- Takes the drive off a small servo motor: 12,000 rpm free, 13 mN m at stall.
- Shaft: 2 mm, plain, 5.1 mm out of the motor's front face. Heights below are from that face.
- It drives a glass-filled plastic wheel with 56 teeth, module 0.4, 20°, shifted −0.5, at a distance of 13 mm. The wheel's teeth lie at 2.3 to 4.3 mm.
- It turns in a fixed chamber from 1.8 to 5.6 mm, 6.1 mm across at the bottom and 5.7 mm at the top.
- The motor is later pushed into place from below, through a 6.1 mm hole, with the pinion already on its shaft.
- 50,000 a year.

Module 0.4 at 13 mm leaves 65 − 56 = 9 teeth. So few would be undercut at 20°, so they are shifted outward by 0.5 module. The tips then measure 4.7 mm across, which passes the 6.1 mm hole with 0.7 mm all round.

The tooth force is small, 13 mN m / 1.8 mm = 7 N. Free-cutting brass is strong enough and quick to machine. The blank is turned and drilled from bar, reamed, and hobbed on its bore so that the teeth run true to the shaft.

The bore is 1.98 mm, a 0.02 mm press on the plain shaft. About 0.5 mm of metal remains between the bore and the tooth roots. A 0.2 mm chamfer at one end starts the press.

The teeth are 3 mm long. Sitting at 1.9 to 4.9 mm, they overlap the wheel at both ends, so small errors in height do not matter.

CAD program (FreeCAD, mm):

```python
"""Motor pinion, from its chamfered lower end, which lies 1.9 mm above the motor's front face."""

import math
import FreeCAD as App
import Part
from FreeCAD import Vector

STAGE_1 = dict(module=0.4, pinion=9, angle=20, pinion_addendum=0.9, shift=0.5, pinion_thin=0.05)  # 7 N: brass 24 MPa, plastic 34
DEDENDUM = 1.25
PINION_FACE = 3
PINION_BORE = 1.98
PINION_LEAD_IN = 0.2


def lead_in(d, size):
    """Cutter for the chamfered mouth of a hole that runs up from z = 0."""
    return Part.makeCone(d / 2 + size, d / 2 - size, 2 * size)


def polar(r, angle):
    return Vector(r * math.cos(angle), r * math.sin(angle), 0)


def spline(points):
    curve = Part.BSplineCurve()
    curve.interpolate(points)
    return curve.toShape()


def pinion_outline(stage):
    """Involute teeth whose fully rounded roots run tangent into the flanks; the first tooth lies on +x."""
    module, teeth, shift, thin = stage["module"], stage["pinion"], stage["shift"], stage["pinion_thin"]
    alpha, step = math.radians(stage["angle"]), 2 * math.pi / teeth
    base = module * teeth / 2 * math.cos(alpha)
    tip = module * (teeth / 2 + stage["pinion_addendum"] + shift)
    root = module * (teeth / 2 + shift - DEDENDUM)

    def involute(a):
        return math.tan(a) - a

    def half(r):
        return (math.pi / 2 + 2 * shift * math.tan(alpha) - thin) / teeth + involute(alpha) - involute(math.acos(base / r))

    root_r = 0
    for _ in range(20):  # the largest circle that lies in the gap, on the root circle
        centre = max(base, root + root_r)
        root_r = base * (step / 2 - half(centre))
    foot = math.hypot(base, max(0, math.sqrt(centre ** 2 - base ** 2) - root_r))
    radii = [foot + (tip - foot) * f for f in (0, 0.15, 0.4, 0.7, 1)]
    edges = []
    for k in range(teeth):
        a = k * step
        edges += [
            spline([polar(r, a - half(r)) for r in radii]),
            Part.Arc(polar(tip, a - half(tip)), polar(tip, a), polar(tip, a + half(tip))).toShape(),
            spline([polar(r, a + half(r)) for r in reversed(radii)]),
            Part.Arc(polar(foot, a + half(foot)), polar(root, a + step / 2), polar(foot, a + step - half(foot))).toShape(),
        ]
    return Part.Face(Part.Wire(edges))


pinion = pinion_outline(STAGE_1).extrude(Vector(0, 0, PINION_FACE))
pinion = pinion.cut(Part.makeCylinder(PINION_BORE / 2, PINION_FACE))
pinion = pinion.cut(lead_in(PINION_BORE, PINION_LEAD_IN))

result = pinion
Part.show(result)
```
